Both front arms of a cargo drone end in clamps that must be joined across the fuselage. x is from the centre line, y aft from midway between the rotors, heights from the deck below; x/y positions are on both sides.

- Clamps seat at height 14. M4 bolts pass up at 172.6/−341.7, 151.9/−388.3 (outer clamp), 112.3/−314.9, 91.6/−361.4 (inner).
- 3 mm dowels, pressed in from above: 168.7/−350.4, 155.7/−379.6, 108.4/−323.5, 95.4/−352.8.
- Side walls: inner faces x ±143.2, front edges y −321, M4 screws at y −305, height 7.
- Bulkhead: rear face y −376, ends at x ±108 beside this piece, M3 screws at x ±45, height 7.
- A capacitor starts at y −297.
- At 105 N per rotor the outer clamp pulls up 772 N and the inner presses down 667 N.

Mass counts. 20 a year.

The clamp forces bend this piece upward at both ends. The arms sweep forward, so they also lift its front edge: about the wall screws each side turns with 772 × 60 − 667 × 33.2 = 24,200 N mm. The bulkhead screws, 71 mm further forward, hold it down with 341 N a side, and the walls press up with 341 − 105 = 236 N. The moment in the middle is 772 × 162.2 − 667 × 101.9 + 236 × 143.2 − 341 × 45 = 76 N m.

I lay out a flat truss, 14 mm thick as the clamp seats ask. Two spars 6 mm wide cross from side to side through the inner bolts. Together they have 392 mm³, so the stress is 193 MPa, and about 174 where an inner bolt hole leaves 4.5 mm of one and the moment is 60 N m. 7075-T6 yields at about 500. The other ribs are 4 mm wide.

It is milled from plate, with 3.2 mm inside corners for a 6 mm cutter. Bolt holes have 9 mm bosses, and dowel holes are 2.98 mm for a press fit. Short lugs reach wall and bulkhead, and their edges are tapped in a jig.

The part in CadQuery (millimetres):

```python
"""Front cross member."""

import math
import cadquery as cq

DIAGONAL, TRACK = 1528, 1090
ROTOR_X, ROTOR_Y = TRACK / 2, math.sqrt(DIAGONAL**2 - TRACK**2) / 2
FRONT_SWEEP = 24
FRONT_REACH = 419  # from the motor's axis to the outer root clamp
CLAMP_SPAN = 66
HALF = 144
FRONT = -377
DECK = 1
WALL = 0.8
INNER = HALF - WALL
TAP_DEPTH = 11
M4_HOLE = 4.5
MEMBER_T, MEMBER_RIB, MEMBER_SPAR, MEMBER_BOSS, MEMBER_EAR, EAR_LENGTH, CORNER_R = 14, 4, 6, 4.5, 8, 14, 3.2
CLAMP_BOLT = 25.5
FRONT_EAR_Y, NOSE_EAR_X = -305, 45
DOWEL_Y = 16
DOWEL_D = 3
DOWEL_DEPTH = 5
DOWEL_BOSS = 3
TIGHT = -0.02
SIDES = (1, -1)
ARM = cq.Location((ROTOR_X, -ROTOR_Y, 0), (0, 0, 1), 180 - FRONT_SWEEP)
CLAMPS = [ARM * cq.Location((FRONT_REACH + step, 0, 0), (0, 0, 1), 180) for step in (0, CLAMP_SPAN)]


def spot(place, x=0.0, y=0.0, z=0.0):
    """A point of that frame."""
    return (place * cq.Location((x, y, z))).toTuple()[0]


def both(points):
    """The points, and their mirror images in x."""
    return [(side * x, *rest) for side in SIDES for x, *rest in points]


def clamp_bolts(across=CLAMP_BOLT):
    """In plan: the outer clamp's outboard and inboard bolt (or dowel), then the inner clamp's."""
    return [spot(clamp, 0, side * across)[:2] for clamp in CLAMPS for side in SIDES]


def truss(bolts, dowels, ribs, lugs, spars=()):
    """A cross member in plan, from its half at +x: bosses, ribs and wider spars between points, and lugs (x0, x1, y0, y1)."""
    plan = cq.Workplane("XY").pushPoints(both(bolts)).circle(MEMBER_BOSS).extrude(-MEMBER_T)
    for a, b in (*ribs, *spars):
        width = MEMBER_SPAR if (a, b) in spars else MEMBER_RIB
        for p, q in zip(both([a]), both([b])):
            angle = math.degrees(math.atan2(q[1] - p[1], q[0] - p[0]))
            bar = (
                cq.Workplane("XY", origin=((p[0] + q[0]) / 2, (p[1] + q[1]) / 2, 0))
                .slot2D(math.dist(p, q) + width, width, angle)
                .extrude(-MEMBER_T)
            )
            plan = plan.union(bar)
    plan = plan.union(cq.Workplane("XY").pushPoints(both(dowels)).circle(DOWEL_BOSS).extrude(-MEMBER_T))
    for x0, x1, y0, y1 in lugs:
        centres = both([((x0 + x1) / 2, (y0 + y1) / 2)])
        plan = plan.union(cq.Workplane("XY").pushPoints(centres).rect(x1 - x0, y1 - y0).extrude(-MEMBER_T))

    outline = rounded_inside(plan.faces(">Z").val())
    member = cq.Workplane(obj=cq.Solid.extrudeLinear(outline, cq.Vector(0, 0, MEMBER_T)))
    bolt_holes = cq.Workplane("XY").pushPoints(both(bolts)).circle(M4_HOLE / 2).extrude(MEMBER_T)
    dowel_holes = (
        cq.Workplane("XY", origin=(0, 0, MEMBER_T))
        .pushPoints(both(dowels))
        .circle((DOWEL_D + TIGHT) / 2)
        .extrude(-DOWEL_DEPTH)
    )
    return member.cut(bolt_holes).cut(dowel_holes)


def rounded_inside(face):
    """The outline and each window with the cutter's radius in their corners."""
    outer = face.outerWire().offset2D(CORNER_R)[0].offset2D(-CORNER_R)[0]
    windows = [w.offset2D(-CORNER_R)[0].offset2D(CORNER_R)[0] for w in face.innerWires()]
    return cq.Face.makeFromWires(outer, windows)


def wall_ear(y):
    return (INNER - EAR_LENGTH, INNER, y - MEMBER_EAR / 2, y + MEMBER_EAR / 2)


def edge_taps():
    """Tapped holes in a cross member's edges: mouth, direction, thread."""
    z = MEMBER_T / 2
    return [
        *(((s * INNER, FRONT_EAR_Y, z), (-s, 0, 0), 4) for s in SIDES),
        *(((s * NOSE_EAR_X, FRONT + DECK, z), (0, 1, 0), 3) for s in SIDES),
    ]


def cross_member(*plan):
    member = truss(*plan)
    for mouth, direction, thread in edge_taps():
        tap = cq.Workplane(cq.Plane(origin=mouth, normal=direction)).circle(thread / 2).extrude(TAP_DEPTH)
        member = member.cut(tap)
    return member


a, b, c, d = clamp_bolts()
ribs = [(a, b), (c, d), (c, (INNER - EAR_LENGTH + 3, FRONT_EAR_Y))]
spars = [(a, c), (b, d), (c, (0, c[1])), (d, (0, d[1]))]
lugs = [wall_ear(FRONT_EAR_Y), (NOSE_EAR_X - 3.5, NOSE_EAR_X + 3.5, FRONT + DECK, d[1])]

result = cross_member([a, b, c, d], clamp_bolts(DOWEL_Y), ribs, lugs, spars)
```
